Four of these uprights hold a 210 kg hand press off the floor, each carrying up to 1.2 kN. Measured from its lower end, where a 35 mm square foot plate is welded on, rails of 35 mm square tube meet two adjacent faces at 89.5 and 611.5 mm. At 629 mm the shoulder of a 35 mm square post rests on the top, with a round spigot, 25 mm in diameter and 45 mm long, reaching down inside. An M10 set screw in a weld nut must pinch that spigot from an outer face at 611.5 mm, and the spigots must still drop in when the two welded frames are 3 mm out of line; 1200 are needed a year.

The post, rails and foot plate are all 35 mm square, so a 35 mm square tube lets every face meet flush for welding. I choose mild steel with a 2 mm wall. The load gives only 1200 N / 257 mm² = 5 MPa, so strength does not set the wall. The spigot does: a 31 mm bore leaves 3 mm all round, as asked, where a 3 mm wall would leave only 2.

The tube is sawn square to 629 mm, so the post stands on its end and the weight does not pass through the screw. The only other feature is an 11 mm hole through one wall, 17.5 mm below the top. It passes the M10 screw and sits well within the spigot's 45 mm. The opposite wall stays whole, as nothing passes through it. The leg is powder coated after the stand is welded.

The part in OpenSCAD (millimetres):

```openscad
// Leg.

$fn = 96;

TUBE = 35;
TUBE_WALL = 2;
TUBE_R = 3;
RAIL_Z = [117.5, 639.5];
FOOT_H = 18;
PLATE = 10; // thickness of the foot plate
LEG_Z = FOOT_H + PLATE;
LEG_L = RAIL_Z[1] + TUBE / 2 - LEG_Z;

eps = 0.01;

module rounded_square(size, radius) {
    offset(r = radius)
        square(size - 2 * radius, center = true);
}

module square_tube(size, wall, radius, length) {
    bore = size - 2 * wall;
    linear_extrude(height = length)
        difference() {
            rounded_square(size, radius);
            rounded_square(bore, radius - wall);
        }
}

module make_rail(length) {
    square_tube(TUBE, TUBE_WALL, TUBE_R, length);
}

module hole() {
    translate([-TUBE / 2 - eps, 0, RAIL_Z[1] - LEG_Z])
        rotate([0, 90, 0])
            cylinder(r = 5.5, h = TUBE / 2 + eps);
}

module leg() {
    difference() {
        make_rail(LEG_L);
        hole();
    }
}

leg();
```
